This block keeps an extruder's feed throat cold and ties the hot barrel to the feed block. 150 a year.

Datum: flange-side face and screw axis; z toward the drive, y up, mm.

- Liner through it: Ø24.94 to z 5.3, then Ø25.94. Its O-rings sit at z 2.1 and 11.1; water at 4 bar must wash it between them.
- Feed block at z 14, reaching y −28.5: M4 ties at (±21, 25) and (±21, −24.5), 3 mm dowels at (±12, 29.7).
- A flange covers z 0, with head pockets over the lower ties only; 4 mm dowel at (0, −33).
- Four M5 barrel screws from the flange side, radius 21.6, at 45°: 6.5 kN each.
- A thumbwheel, Ø57.2, enters the drive face by 2.2, has a Ø30.6 recess, turns 90° on a 3 mm stop pin at (0, 22), thumb at the −x side only: the motor blocks the other.
- Two G1/8 ports facing the drive; hose nuts Ø15.5.
- Robot face at y −62.5, one M6.
- Motor from x 30.6.

Water, screws and a wheel share 14 mm of thickness, so the block is milled from 6061 plate, which conducts well and takes threads.

A groove 4 wide, at z 5 to 9, opens the bore to radius 16.5 and forms the jacket around the liner. A dam left at the bottom makes the water go the long way round. Two 5 mm risers, drilled from the robot face at x ±8.5, meet cross drillings from the sides that lead to the ports. The open ends are tapped M6 for plugs.

The bore steps from 25 to 26 with 30° lead-ins, so neither O-ring has to cross the jacket's edge. Inside the wheel's 2.5 deep recess a Ø30 boss stays, because the front O-ring seals there.

The barrel screws get 11.5 of thread, all that the recess leaves. The upper corners are cut back to ears 5 thick, which sinks the tie heads below the flange. Hollows 4.5 deep in both sides bare the wheel's rim. Only the one at −x takes a thumb: at +x the motor stands 30.6 − 28.6 = 2 mm from the rim.

CAD program (build123d, mm):

```python
"""Cooling block."""

from dataclasses import dataclass
from math import cos, radians, sin, tan
from build123d import *

def polar(radius, angle, centre=(0, 0)):
    return centre[0] + radius * cos(radians(angle)), centre[1] + radius * sin(radians(angle))


def both_sides(*points):
    return [(side * x, y) for x, y in points for side in (-1, 1)]


def level(z, points):
    return [(x, y, z) for x, y in points]


@dataclass(frozen=True)
class Holes:
    """Like holes in one face, which looks along out. A tapped hole is drawn at its major diameter."""

    name: str
    out: tuple
    mouths: list
    d: float
    depth: float
    pitch: float = 0  # tapped
    drilled: float = 0  # how deep the drill goes before a tap or reamer
    reamed: bool = False
    flat: bool = False  # flat-bottomed
    sink: float = 0  # diameter of a 90 degree countersink

    @property
    def core(self):
        return round(self.d - self.pitch - 0.2 * self.reamed + 0.001, 1)


PY = (0, 1, 0)
NY = (0, -1, 0)
PZ = (0, 0, 1)
NZ = (0, 0, -1)
PITCH = {3: 0.5, 4: 0.7, 5: 0.8, 6: 1.0}  # ISO metric coarse
CLEAR = {3: 3.4, 4: 4.5, 5: 5.5, 6: 6.6}


def tapped(name, out, mouths, d, depth, drilled=None, flat=False):
    return Holes(name, out, mouths, d, depth, PITCH[d], drilled or depth + 2 * PITCH[d], flat=flat)


def dowelled(name, out, mouths, d, depth, flat=False):
    return Holes(name, out, mouths, d, depth, drilled=depth + 0.6, reamed=True, flat=flat)


AXIS_HEIGHT = 62.5  # the screw above the mounting face
Y_COOLER = 107
Y_FLANGE = 121
PRESSED = 0.02
BLOCK_HALF = 25
BLOCK_TOP = 33.5
BLOCK_CHAMFER = 7.5
SCOOP_CHORD = 28
SCOOP_DEPTH = 4.5
SCOOP_R = (SCOOP_CHORD ** 2 / 4 + SCOOP_DEPTH ** 2) / 2 / SCOOP_DEPTH
WHEEL_ROOM_D = 58.4
WHEEL_ROOM = 2.5
TIE_TOP, TIE_BOTTOM, COOLER_DOWELS = both_sides((21, 25)), both_sides((21, -24.5)), both_sides((12, 29.7))
LINER_D = 26
LINER_END_D = 25
COOLER_BOSS_D = 30  # carries the front water seal, inside the wheel
STOP_R = 22
COOLER_T, COOLER_FOOT_CHAMFER, COOLER_EAR, NOTCH_R = Y_FLANGE - Y_COOLER, 10.5, 5, 4
PORT_X, PORT_Y, WATER_Z = 16.5, -42.5, 7
JACKET_R, JACKET_TOOL, JACKET_W, JACKET_END, RISER_X = 16.5, 14, 4, 50, 8.5
SEAL_LEAD_IN, SEAL_LEAD_ANGLE = 0.4, 30
BARREL_POINTS = [polar(21.6, 45 + 90 * k) for k in range(4)]
FLANGE_DOWEL = [(0, -33)]
G_EIGHTH, G_PITCH, G_LENGTH = 9.728, 0.907, 5  # G1/8, ISO 228
PORT_TAPS = Holes("G1/8 water ports", PZ, level(COOLER_T, both_sides((PORT_X, PORT_Y))), G_EIGHTH, G_LENGTH + 1.4, G_PITCH, G_LENGTH + 2.8, flat=True)
CROSS_TAPS = [tapped("cross drilling", (side, 0, 0), [(side * BLOCK_HALF, PORT_Y, WATER_Z)], 6, 7.5, BLOCK_HALF - RISER_X + 1) for side in (-1, 1)]
RISER_TAPS = tapped("risers", NY, [(side * RISER_X, -AXIS_HEIGHT, WATER_Z) for side in (-1, 1)], 6, 8, 48.4)
COOLER_MOUNT = tapped("mounting thread", NY, [(0, -AXIS_HEIGHT, COOLER_T / 2)], 6, 12)
COOLER_TIES = [Holes("upper tie screws", NZ, level(COOLER_T - COOLER_EAR, TIE_TOP), CLEAR[4], COOLER_EAR), Holes("lower tie screws", NZ, level(0, TIE_BOTTOM), CLEAR[4], COOLER_T)]
COOLER_BARREL_TAPS = tapped("barrel screws", NZ, level(0, BARREL_POINTS), 5, COOLER_T - WHEEL_ROOM, COOLER_T - WHEEL_ROOM)
COOLER_FRONT_DOWELS = dowelled("dowel holes", PZ, level(COOLER_T, COOLER_DOWELS), 3 - PRESSED, 6)
COOLER_STOP = dowelled("stop pin hole", PZ, [(0, STOP_R, COOLER_T - WHEEL_ROOM)], 3 - PRESSED, 6)
COOLER_BACK_DOWEL = dowelled("dowel hole", NZ, level(0, FLANGE_DOWEL), 4 - PRESSED, 5)
FOOT = (Align.CENTER, Align.CENTER, Align.MIN)
HANG = (Align.CENTER, Align.CENTER, Align.MAX)


def drill(*groups):
    for holes in groups:
        with Locations(*[Plane(mouth, z_dir=holes.out) for mouth in holes.mouths]):
            Cylinder(holes.d / 2, holes.depth, align=HANG, mode=Mode.SUBTRACT)
            if holes.drilled > holes.depth:
                Cylinder(holes.core / 2, holes.drilled, align=HANG, mode=Mode.SUBTRACT)
            if holes.sink:
                Cone(holes.d / 2, holes.sink / 2, (holes.sink - holes.d) / 2, align=HANG, mode=Mode.SUBTRACT)


def half_section(outside, inside=None):
    """The section of a turned piece, from its (diameter, z) points."""
    inside = inside or [(0, outside[0][1]), (0, outside[-1][1])]
    with BuildSketch(Plane.XZ) as section:
        Polygon(*[(d / 2, z) for d, z in outside + inside[::-1]], align=None)
    return section.sketch


def ring(bore, d, low, high):
    return half_section([(d, low), (d, high)], [(bore, low), (bore, high)])


def gabled(half, top, chamfer_size, bottom, radius=0, foot_chamfer=0):
    """A rectangle with its two upper corners, and perhaps its lower ones, cut at 45 degrees."""
    right = [(half - foot_chamfer, bottom), (half, bottom + foot_chamfer)] if foot_chamfer else [(half, bottom)]
    right += [(half, top - chamfer_size), (half - chamfer_size, top)]
    with BuildSketch() as outline:
        Polygon(*right, *[(-x, y) for x, y in right[::-1]], align=None)
        if radius:
            fillet([v for v in outline.vertices() if foot_chamfer or v.Y > bottom + 1], radius)
    return outline.sketch


def scoops():
    with BuildSketch() as outline:
        with Locations(*both_sides((BLOCK_HALF - SCOOP_DEPTH + SCOOP_R, 0))):
            Circle(SCOOP_R)
    return outline.sketch


def corner_notches(points, radius):
    """Open corners for the heads of two screws."""
    with BuildSketch() as outline:
        with Locations(*[(x + x / abs(x) * 2 * radius, y + 2 * radius) for x, y in points]):
            RectangleRounded(6 * radius, 6 * radius, radius)
    return outline.sketch


with BuildPart() as block:
    extrude(gabled(BLOCK_HALF, BLOCK_TOP, BLOCK_CHAMFER, -AXIS_HEIGHT, 2, COOLER_FOOT_CHAMFER), COOLER_T)
    extrude(scoops(), COOLER_T, mode=Mode.SUBTRACT)
    extrude(corner_notches(TIE_TOP, NOTCH_R), COOLER_T - COOLER_EAR, mode=Mode.SUBTRACT)
    revolve(ring(COOLER_BOSS_D, WHEEL_ROOM_D, COOLER_T - WHEEL_ROOM, COOLER_T), Axis.Z, mode=Mode.SUBTRACT)
    step, rise = WATER_Z - JACKET_W / 2, SEAL_LEAD_IN / tan(radians(SEAL_LEAD_ANGLE))
    revolve(half_section([(LINER_END_D, 0), (LINER_END_D, step - rise), (LINER_END_D + 2 * SEAL_LEAD_IN, step), (LINER_D, step),
                          (LINER_D, COOLER_T - rise), (LINER_D + 2 * SEAL_LEAD_IN, COOLER_T)]), Axis.Z, mode=Mode.SUBTRACT)
    with BuildSketch(Plane.XY.offset(WATER_Z - JACKET_W / 2)):  # water jacket, dammed between the two risers
        Circle(JACKET_R)
        Polygon((0, 0), *both_sides(polar(2 * JACKET_R, -JACKET_END)), align=None, mode=Mode.SUBTRACT)
        with Locations(*both_sides(polar(JACKET_R - JACKET_TOOL / 2, -JACKET_END))):
            Circle(JACKET_TOOL / 2)
    extrude(amount=JACKET_W, dir=PZ, mode=Mode.SUBTRACT)
    drill(PORT_TAPS, *CROSS_TAPS, RISER_TAPS, COOLER_MOUNT, *COOLER_TIES, COOLER_BARREL_TAPS, COOLER_FRONT_DOWELS, COOLER_STOP, COOLER_BACK_DOWEL)
    with Locations(*[Plane((x, y + RISER_TAPS.drilled, z), z_dir=PY) for x, y, z in RISER_TAPS.mouths]):  # the drill's point opens into the jacket
        Cone(RISER_TAPS.core / 2, 0, RISER_TAPS.core / 2 / tan(radians(59)), align=FOOT, mode=Mode.SUBTRACT)

result = block.part
```
